At one top corner of a frame, three 40 × 40 mm members meet at right angles and none runs through. Something has to join them.

Requirements, measured from the point where their axes cross:
1. Each member ends 20 mm short of that point and has an M8 thread on its axis, 24 mm deep.
2. One arrives from the left, one from behind and one from below. The other three sides are open to a straight key.
3. The screws are button heads M8 × 25, 14 mm across and 4.4 mm high, each tightened to 8 kN. At least 14 mm must engage.
4. A flat deck lies on top, so neither joint nor screws may stand proud of the members.
5. The member below pushes up with as much as 950 N.
6. Outdoor use; two a year.

The three member ends leave a 40 mm cube of space, so the joint is a solid 40 mm cube of 6061-T6. It is sawn from square bar and machined from three sides with the same program, which suits a pair a year.

Each screw enters from an open face, down a 16 mm pocket that stops 8 mm before the opposite face. The M8 × 25 then reaches 17 mm into the member, and its head is sunk well below the surface. A 9 mm hole runs on through the 8 mm wall. Under the head, 8 kN on about 90 mm² gives 89 MPa, which the alloy stands.

The three pockets run into one another in the middle. The heads still miss each other: the top of each lies 7.6 mm from the centre, and its neighbours reach out only 7 mm. The member below bears on a full flat face, so its own screw carries none of its push. From the cube the push goes on into the two level members, and there it hangs on the friction under their screws' pull: 2 × 8 kN × 0.15 gives 2400 N, against 950 N. Those two screws must therefore stay tight, so they go in with thread locker, as does the third.

CAD program (CadQuery, mm):

```python
"""Corner cube."""

import cadquery as cq

PROFILE = 40
CLEAR = {4: 4.5, 6: 6.6, 8: 9}  # clearance holes
CUBE_WALL, CUBE_POCKET = 8, 16

CUBE_MOUTHS = (">X", "<Y", ">Z")


def make_corner_cube():
    cube = cq.Workplane("XY").box(PROFILE, PROFILE, PROFILE)
    for way in CUBE_MOUTHS:
        cube = (
            cube.faces(way)
            .workplane(origin=(0, 0, 0))
            .cboreHole(CLEAR[8], CUBE_POCKET, PROFILE - CUBE_WALL)
        )
    return cube


result = make_corner_cube()
```
